Needed: 10,000 a year of a piece that holds an atomizer's live post upright and off the steel deck. x is measured from the atomizer's axis, z from the deck's underside.

- Deck floor at z 3, with a pocket 4.0 x 5.2 mm, corners R1.6, centred at x 4.5, bottom at z 0.8.
- The post's foot is 4 mm wide, from x −2.6 to 6.2, with its underside at z 3.8. A tenon 2.4 x 3.6 mm, corners R0.8, reaches 2 mm lower at x 4.5.
- A live 2.5 mm pin passes on the axis, through a 3.3 mm hole in the deck.
- A steel post stands at x −3.2 and overhangs, so the piece is lowered 2.4 mm further out in x, inside a well 18.2 mm across, and slid in.
- The post brings 0.62 N m of tipping and 0.32 N m of twist, even if the pin is slack.
- Hot glycerine liquid; no glue.

The piece must grip on two sides at once: the tenon inside it and the pocket outside it. It is PPSU, for heat and toughness, milled from plate in one set-up so that both fits stay true to each other, then sawn off.

A cup fills the pocket. It is 4.04 x 5.24 mm outside and 2.36 x 3.56 mm inside, so each fit is 0.04 mm tight. The estimated grip is 0.9 N m against the 0.62 asked, still to be tested. There is 0.1 mm of room under the tenon and under the cup, so the load lands on the plate.

That plate, 0.8 mm thick, lies under all but the corners of the foot and reaches 0.6 mm beyond each side. It stops at x −2.6, 0.6 mm short of the steel post. Its rounded outer end just passes the well's wall on the way in. A 2.6 mm hole clears the pin.

The part in OpenSCAD (millimetres):

```openscad
// Upper insulator.

$fn = 96;

FLOOR_Z = 3;
SLIT = 0.6;
STEM_X0 = 3.2;
FOOT_X = SLIT - STEM_X0;
SCREW_D = 2.5;

// of the insulators
WALL = 0.8;
PLAY = 0.1;
GRIP = 0.04;

TENON_X = 4.5;
TENON_L = 2.4;
TENON_W = 3.6;
TENON_R = 0.8;
TENON_H = 2;

FOOT_Z = FLOOR_Z + WALL;
CUP_Z = FOOT_Z - TENON_H - PLAY;

eps = 0.01;

// Block from x0 to x1, centred on y, with rounded upright edges.
module rounded_block(x0, x1, width, r, h) {
    hull()
        for (x = [x0 + r, x1 - r], y = [r - width / 2, width / 2 - r])
            translate([x, y, 0])
                cylinder(r = r, h = h);
}

// The positive post's tenon, grown all round.
module tenon(h, by = 0) {
    rounded_block(
        TENON_X - TENON_L / 2 - by,
        TENON_X + TENON_L / 2 + by,
        TENON_W + 2 * by,
        TENON_R + by,
        h
    );
}

// The upper insulator's plate: it lies under all but the corners of the foot.
module plate() {
    by = WALL + GRIP / 2;
    end_x = TENON_X + TENON_L / 2 + by;
    translate([0, 0, FLOOR_Z])
        rounded_block(FOOT_X, end_x, TENON_W + 2 * by, TENON_R + by, WALL);
}

module plug() {
    translate([0, 0, CUP_Z - WALL])
        tenon(FOOT_Z - CUP_Z + eps, WALL + GRIP / 2);
}

module cup() {
    translate([0, 0, CUP_Z])
        tenon(FOOT_Z - CUP_Z + eps, -GRIP / 2);
}

module screw_hole() {
    cylinder(d = SCREW_D + PLAY, h = FOOT_Z + WALL);
}

difference() {
    union() {
        plate();
        plug();
    }
    cup();
    screw_hole();
}
```
